Under a cart's steel deck, two long ribs run lengthwise between cross beams 960 mm apart. Halfway along, we want a short rib across each of two bays: one between the long ribs, the other between a long rib and a girder's web. Both bays are 318 mm wide, and the long ribs are 140 mm deep. The rib should stiffen the deck and hold the long ribs upright.

It joins the deck and both neighbours. Fillet welds already run along the corners where those meet the deck.

A foot of 12.3 kN may stand right above its middle. Two cables cross the first bay in grommets for 25 mm holes, 70 mm below the deck, 74 mm to the left and 56 mm to the right of the rib's middle. Two ribs a cart, so 120 a year.

Treated as a simple beam, the rib sees 12.3 kN x 318 / 4 = 0.98 kN m at mid-span. A 6 x 140 mm section takes it at 50 MPa. The depth matches the long ribs, so they are held over their full height and can't tilt.

The cable holes are 25 mm and sit at half depth, where bending stress is lowest. Only the first bay has cables, but both ribs get the holes, so there is one part to cut and none to mix up.

The two corners at the deck are cut off at 12 mm to clear the welds already there. It is a flat S235 blank, laser-cut and painted with the frame.

The part in build123d (millimetres):

```python
"""Cross rib."""

from build123d import *

DECK_Z = 500
DECK_T = 8
UNDER = DECK_Z - DECK_T
PLATE_T = 6                                         # end plates, webs, ribs and hangers
HATCH_X = -326
GIRDER_X = 635
GIRDER_GAP = 140
BAY_X = GIRDER_X - GIRDER_GAP / 2 - PLATE_T         # inner face of each girder
BEAM_H = 140
WAY_D, WAY_Z = 25, UNDER - BEAM_H / 2               # cable ways
FAR_WAYS_X = STOP_WAY_X, CHARGE_WAY_X = 0, 130      # one for each cable, measured from the cart's middle
RIB_H = BEAM_H
RIB_T = 8
WELL_W = 2 * (BAY_X + HATCH_X)                      # battery well, from the left girder to the first rib
RIB_X = HATCH_X + WELL_W / 2 + RIB_T / 2
CROSS_RIB_L = (BAY_X - RIB_X - 1.5 * RIB_T) / 2
CROSS_RIBS_X = [RIB_X + (k + 0.5) * (CROSS_RIB_L + RIB_T) for k in range(2)]
TOP_EDGE = (Align.CENTER, Align.MAX)

with BuildPart() as rib:
    with BuildSketch() as sketch:
        Rectangle(CROSS_RIB_L, RIB_H, align=TOP_EDGE)
        chamfer(sketch.vertices().group_by(Axis.Y)[-1], 12)
        with Locations(*[(x - CROSS_RIBS_X[0], WAY_Z - UNDER) for x in FAR_WAYS_X]):
            Circle(WAY_D / 2, mode=Mode.SUBTRACT)
    extrude(amount=PLATE_T)

result = rib.part
```
